- Shows the machine's type, serial number, supply and safety marks for its whole life.
- Goes on one side of a painted aluminium housing, a cylinder of Ø140.
- Datum: the housing's lower edge. On this side the cylinder is free up to 91 mm, where a cap begins, and nothing stands out to left or right.
- The text needs at least 60 × 35 mm to be read at arm's length.
- People brush past, and sleeves must not catch on it.
- The housing's wall is 3 mm thick with a motor inside: don't pierce it.
- Wiped down often; grinding dust.
- 1,000 a year.

The wall can't be drilled, so the plate is bonded, and a bonded plate must not try to spring flat. I roll it to the housing's radius first. Its inside is then a 70 mm radius, and the glue only holds it and doesn't bend it.

The blank is 70 mm round the curve and 40 high, which covers the text with a margin and spans 57° of the cylinder. It fits easily in the free 91 mm.

Sheet of 0.5 mm is stiff enough to handle and lies so flat that its straight edges don't catch. 5052 rolls without cracking and doesn't rust under wiping. The outline is laser cut, so a changed size costs no tool. Tumbling takes the sharp edges off before painting.

The four corners are rounded to 3 mm. Square ones can catch a sleeve or start to peel, and tumbling only dulls them. The text begins 5 mm from the plate's ends, so the rounding clears it.

Type, serial number, supply and safety marks are laser engraved through the paint, 0.1 mm into the sheet, and filled with black, because dust and wiping would wear plain print away. This is done before the plate is rolled: afterwards its middle stands 8.6 mm higher than its ends, too much for the laser's focus. Rolling then stretches paint and filling by less than 1%, which they bear.

The model, in build123d:

```python
"""Rating plate, as rolled. z = 0 is its own lower edge, which is bonded 24 mm above the housing's lower edge.
The marks are engraved 0.1 mm deep from their artwork, and are not modelled."""

import math
from types import SimpleNamespace as Sizes
from build123d import *

SEAM_GAP = 1  # between a housing and the socket that it turns on
SHOULDER_SEAM = Sizes(name="Shoulder", d=130, spigot=120, depth=12, screw=4, length=10, count=10, at=5.5, band=11.5)
WRIST_SEAM = Sizes(name="Wrist", d=88, spigot=80, depth=11, screw=3, length=8, count=8, at=5, band=10)
SLIDE_RING_T, SEAL_T, SEAL_REBATE = 0.5, 3, 1.5  # in a turning seam a foam ring, squeezed by a third, presses a PTFE ring into the housing's rebate
SEAM_SEAL = Sizes(t=SEAL_T, top=SEAL_REBATE - SLIDE_RING_T)  # the foam, and the height at which it meets the PTFE ring
LARGE = Sizes(
    name="Large", gear="strain wave reducer, hollow unit 25, 100 to 1, 67 N m, bore 29, with dowel holes", gear_d=115, gear_flange=9, gear_pcd=102, gear_body=90, gear_depth=27.5,
    gear_rise=21, gear_length=55.5, gear_bore=29, gear_shaft=35, output_d=76, output_pcd=57, input_d=42, input_pcd=35.5, gear_grams=(1428, 420, 200),
    seat=14, screw=4, gear_screw=16, output_screw=12, load_ring=1, dowel_angles=(45, 135, 225, 315), flange_z=-SEAM_GAP - SHOULDER_SEAM.depth,
    motor_d=85, stack=13, winding=5.5, motor_rim=2.2, lead_r=36.5, lead_pitch=3, lead_slot=12, stator_bore=63, rotor_bore=51, motor_torque=1.4, torque_constant=0.15, motor_grams=(164, 168, 120),
    lift=0, shaft_screw=20, shaft_bore=21, journal=25, bearing="6805", bearing_d=37, bearing_w=7, inner_ring=28.8,
    washer_d=37, star_root=17, spoke=5, wave_name="Large", wave_t=0.55, wave_preload=0.5, wave_force=300,
    tube=19, tube_bore=14, tube_bearing=Sizes(bearing="6703", journal=17, inner_ring=19.6, bearing_d=23, bearing_w=4), tube_nut=20,
    output_ring=30, motor_ring=44, pin_r=28, post_r=45.5, board_d=102, pad=Sizes(x=21, y=-11, wide=16, long=36), rated=90, peak=150,
    sockets={"J1": (0, -32), "J2": (38, 8), "J3": (40, -14), "J4": (0, 41), "J5": (-36, 18)})  # bus by the tube, bus by the side, motor, encoders, brake
SMALL = Sizes(
    name="Small", gear="strain wave reducer, hollow unit 17, 100 to 1, 24 N m, bore 19", gear_d=84, gear_flange=7, gear_pcd=74, gear_body=64, gear_depth=28.5,
    gear_rise=20, gear_length=56.5, gear_bore=19, gear_shaft=24, output_d=54, output_pcd=40, input_d=32, input_pcd=25.5, gear_grams=(680, 200, 120),
    seat=12, screw=3, gear_screw=12, output_screw=8, load_ring=0, dowel_angles=(), flange_z=-SEAM_GAP - WRIST_SEAM.depth,
    motor_d=60, stack=10, winding=4.5, motor_rim=1.8, lead_r=25.5, lead_pitch=1.8, lead_slot=8, stator_bore=43, rotor_bore=33, motor_torque=0.5, torque_constant=0.09, motor_grams=(68, 70, 54),
    lift=0, shaft_screw=16, shaft_bore=13.5, journal=17, bearing="6803", bearing_d=26, bearing_w=5, inner_ring=19.9,
    washer_d=24, star_root=12, spoke=4, wave_name="Small", wave_t=0.35, wave_preload=0.35, wave_force=100,
    tube=12, tube_bore=8, tube_bearing=Sizes(bearing="6700", journal=10, inner_ring=12.2, bearing_d=15, bearing_w=4), tube_nut=13,
    output_ring=21, motor_ring=34, pin_r=22.5, post_r=33, board_d=80, pad=Sizes(x=15, y=-6, wide=12, long=24), rated=24, peak=50,
    sockets={"J1": (0, -27), "J2": (27, 8), "J3": (27, -9), "J4": (0, 31), "J5": (-29, 14), "J6": (-4, 22)})  # and tool
INPUT_THREAD = 4.5
FLANGE_T = 3
WASHER_T = 1
STAR_T = 1.5
PRESSURE_T = 1.5
WAVE_HIGH = 1.2
POST = 16
POST_BOSS = 7.4
PLATE_T = 4
BOARD_SPACER = 3
BOARD_T = 1.6
RETAINER_SPACER = 12
RING_T = 3
READ_GAP = 0.5
READ_T = 3
for drive in LARGE, SMALL:
    drive.face_z = drive.seat - drive.gear_rise  # output face
    drive.gear_top = drive.seat + drive.gear_depth
    drive.input_z = drive.face_z - 1 + drive.gear_length
    drive.output_thread = 1.5 * drive.screw
    drive.stack_z = drive.input_z + 3
    drive.stack_top = drive.stack_z + drive.stack
    drive.hub = drive.shaft_screw - INPUT_THREAD + 0.5
    drive.hub_top = drive.input_z + drive.hub
    drive.sleeve_top = drive.stack_top + drive.winding + 3
    drive.sleeve_bore = drive.motor_d - 1.6
    drive.bearing_z = drive.sleeve_top + FLANGE_T - drive.bearing_w
    drive.star_z = drive.bearing_z + drive.bearing_w + WASHER_T
    drive.wave_z = drive.star_z + STAR_T + PRESSURE_T
    drive.nut_z = drive.wave_z + WAVE_HIGH  # the shoulder that the encoder hub is screwed down on
    drive.nut_thread = drive.journal - 1
    drive.plate_r = drive.post_r + POST_BOSS / 2
    drive.plate_z = drive.sleeve_top + FLANGE_T + POST
    drive.ring_top = drive.plate_z - READ_T - READ_GAP
    drive.shaft_top = drive.ring_top - RING_T - READ_GAP
    drive.tube_nut_z = drive.plate_z + drive.tube_bearing.bearing_w
    drive.read_y = drive.motor_ring / 2 + 5  # the read head's screws
    drive.board_z = drive.plate_z + PLATE_T + BOARD_SPACER
    drive.retainer_z = drive.board_z + BOARD_T + RETAINER_SPACER
LARGE.scallop_r, SMALL.scallop_r, SCALLOP = 54.5, 41.5, 12  # the boards, and the wrists' encoder plate, clear the caps' bosses
SHOULDER = Sizes(name="Shoulder", d=140, length=152, edge=15, side_z=67, side_x=82, blend=4, skirt=126, seal_d=131, seal=SEAM_SEAL, side=SHOULDER_SEAM, end=SHOULDER_SEAM)
RATING_PLATE = Sizes(w=70, h=40, t=0.5, z=24, heading=-91, corner=3)


def corners(profile):
    """The points of a closed outline (r, z); a third number chamfers that corner."""
    points = []
    for before, here, after in zip(profile[-1:] + profile, profile, profile[1:] + profile[:1]):
        for other in (before, after) if len(here) > 2 else ():
            share = here[2] / math.dist(here[:2], other[:2])
            points.append((here[0] + (other[0] - here[0]) * share, here[1] + (other[1] - here[1]) * share))
        if len(here) == 2:
            points.append(here)
    return points


def half_section(profile, plane=Plane.XZ):
    with BuildSketch(plane) as section:
        with BuildLine():
            Polyline(*corners(profile), close=True)
        make_face()
    return section.sketch


def ring_profile(bore, outside, z0, z1):
    return [(bore / 2, z0), (outside / 2, z0), (outside / 2, z1), (bore / 2, z1)]


with BuildPart() as plate:
    revolve(half_section(ring_profile(SHOULDER.d, SHOULDER.d + 2 * RATING_PLATE.t, 0, RATING_PLATE.h)), revolution_arc=math.degrees(2 * RATING_PLATE.w / SHOULDER.d))
    fillet(plate.edges().filter_by(GeomType.LINE).group_by(SortBy.LENGTH)[0], RATING_PLATE.corner)  # the edges through the sheet, so that no corner catches a sleeve

result = plate.part
```
